Shallow pool ledges are met by four 5 mm stainless bars that the owner pulls down out of a floating robot, and this part is the end of each bar: it touches the tiles, and fingers draw the bar out by it against 12 N of friction. The bar ends in a head 7.4 mm across and 1.8 thick. Measured up from the head's end face, the bar's guide begins at 3.5 mm and stops the part when it is pushed home, while the robot's keel lies at -1.5 and nothing may stand below it. The pocket round the bar is 12.4 mm wide and open toward the middle of the robot, where the fingers come from. It lives in chlorinated water; 80,000 are needed a year.

It has to grip tile without scratching it and never come off the bar, so I mould TPU straight over the bar's head. The head then locks it: 12 N straight down on the ring between 5 and 7.4 mm across, 23 mm², would be only 0.5 MPa. But the fingertip pulls on the tab, about 9 mm off the axis, and tips the part on the head. The tab's half of the ring then carries about 36 N, against 24 N on the far half of the head's end face. That is 3 MPa, a tenth of TPU's usual strength of 30 MPa or more. No glue or clip is needed.

The body is 10.6 mm across, which leaves 1.6 mm round the head and 0.9 a side in the pocket. It has 1.3 mm under the head, so it stays 0.2 above the keel, and its flat top at 3.5 mm meets the guide as the stop. The lower edge is rounded.

A tab 9 wide and 2.8 thick reaches 12.5 mm from the bar's axis toward the open side, for a fingertip. The gate is at the end of this tab, away from the face that stands on the tiles.

The model, in CadQuery:

```python
"""Bar foot. Moulded over the bar's head."""

import cadquery as cq

BAR_D = 5
BAR_HEAD_D, BAR_HEAD_T, FOOT_H, FOOT_TAB = 7.4, 1.8, 3.5, 12.5


def make_grounding_bar():
    """Its head, at z = 0, carries the foot."""
    return (
        cq.Workplane("XY")
        .circle(BAR_HEAD_D / 2)
        .extrude(BAR_HEAD_T)
        .edges("<Z")
        .fillet(0.5)
        .faces(">Z")
        .workplane()
        .circle(BAR_D / 2)
        .extrude(FOOT_H - BAR_HEAD_T)
    )


r = BAR_HEAD_D / 2 + 1.6
foot = (
    cq.Workplane("XZ")
    .polyline([(0, -1.3), (r - 0.1, -1.3), (r, FOOT_H), (0, FOOT_H)])
    .close()
    .revolve(360, (0, 0, 0), (0, 1, 0))
    .edges("<Z")
    .fillet(1.2)
)
tab = (
    cq.Workplane("XY", origin=(-FOOT_TAB / 2, 0, FOOT_H))
    .placeSketch(cq.Sketch().rect(FOOT_TAB, 9).vertices().fillet(3))
    .extrude(0.7 - FOOT_H, taper=2)
)

result = foot.union(tab).cut(make_grounding_bar())
```
